Inside a toy's push-on plug, this contact joins one core of the lead to a fixed metal stud. Two plugs with two each make 800,000 a year.

Datum: the plug's seam, z 0, on which the contact's fixed end lies; x points away from the stud. The stud's flat top, 4.25 mm across, is centred at x -6.2, y -0.85 and stands at z -1.3 once the plug is home. The way down is a window from x -7 to 0, 2.8 mm wide about y 0. The fixed end is held between the plug's halves from x 0 to 4.6, over a 1.0 mm peg at x 1.5. The lower half has a hollow for solder, 1.5 mm across, at (2.9, -2.1).

It needs at least 0.5 N on the stud after many pluggings, and carries 0.6 A at most.

This is a spring that must also conduct and take solder, which is phosphor bronze's job. It is blanked from 0.2 mm strip, bent once and nickel plated.

The tongue is 2.4 mm wide, 0.2 free on each side of the window, and 6.4 mm long beyond the bend. It slopes down 15 degrees, so its free tip hangs at z -1.68. The stud at -1.3 lifts it by about 0.4 mm and is met near its middle.

That gives about 0.7 N. The stress at the bend is 6 x 0.7 x 6.4 / (2.4 x 0.2²) = 280 MPa, well inside what hard strip springs back from. The bend's inner radius is 0.6 mm, three thicknesses, so it doesn't crack.

The root is 4 mm long, with a 1.1 mm hole for the peg. The solder tag stands out sideways with a 0.9 mm hole, away from the spring, so soldering doesn't soften the tongue.

The model, in FreeCAD:

```python
"""Contact leaf. A root with a solder tag, which the plug's halves clamp, and a tongue that slopes down to a contact stud."""

import math
import FreeCAD as App
import Part
from FreeCAD import Vector

TAG_W = 2.2
TAG_HOLE = 0.9
LEAF_ROOT = 4
LEAF_FREE = 6.4
LEAF_W = 2.4
LEAF_T = 0.2
LEAF_SLOPE, LEAF_BEND = 15, 0.6  # the contact stud lifts the tip by 0.4, with 0.7 N
LEAF_PEG_X, LEAF_TAG, PEG_D = 1.5, (2.9, -2.1), 1
UP = Vector(0, 0, 1)


def polar(radius, degrees):
    return Vector(radius * math.cos(math.radians(degrees)), 0, radius * math.sin(math.radians(degrees)))


def stamping(corners, holes):
    """A flat plate, LEAF_T thick, from (x, y, radius) corners, less (x, y, diameter) holes."""
    points = [Vector(x, y, 0) for x, y, radius in corners]
    flat = Part.Face(Part.makePolygon(points + points[:1])).extrude(UP * LEAF_T)
    for x, y, radius in corners:
        if radius:
            middle = Vector(x, y, LEAF_T / 2)
            flat = flat.makeFillet(radius, [e for e in flat.Edges if e.CenterOfMass.distanceToPoint(middle) < 1e-4])
    for x, y, d in holes:
        flat = flat.cut(Part.makeCylinder(d / 2, LEAF_T, Vector(x, y, 0)))
    return flat


def leaf_flat(long):
    """A leaf's root with its tag, and so much of its tongue on -x."""
    y, tag, end, tip = LEAF_W / 2, LEAF_TAG[0] - TAG_W / 2, LEAF_TAG[1] - 1, 0.3 if long else 0
    corners = [(-long, -y, tip), (tag, -y, 0.3), (tag, end, 0.6), (LEAF_ROOT, end, 0.6), (LEAF_ROOT, y, 0.3), (-long, y, tip)]
    return corners, [(LEAF_PEG_X, 0, PEG_D + 0.1), (*LEAF_TAG, TAG_HOLE)]


centre, turn = Vector(0, -LEAF_W / 2, -LEAF_BEND), 90 + LEAF_SLOPE
inner, outer = ([centre + polar(r, a) for a in (90, 90 + LEAF_SLOPE / 2, turn)] for r in (LEAF_BEND, LEAF_BEND + LEAF_T))
run = polar(LEAF_FREE, turn + 90)
profile = Part.Wire([
    Part.Arc(*inner).toShape(),
    *Part.makePolygon([inner[-1], inner[-1] + run, outer[-1] + run, outer[-1]]).Edges,
    Part.Arc(*outer[::-1]).toShape(),
    Part.LineSegment(outer[0], inner[0]).toShape(),
])
tongue = Part.Face(profile).extrude(Vector(0, LEAF_W, 0))
piece = tongue.fuse(stamping(*leaf_flat(0))).removeSplitter()

result = piece
Part.show(result)
```
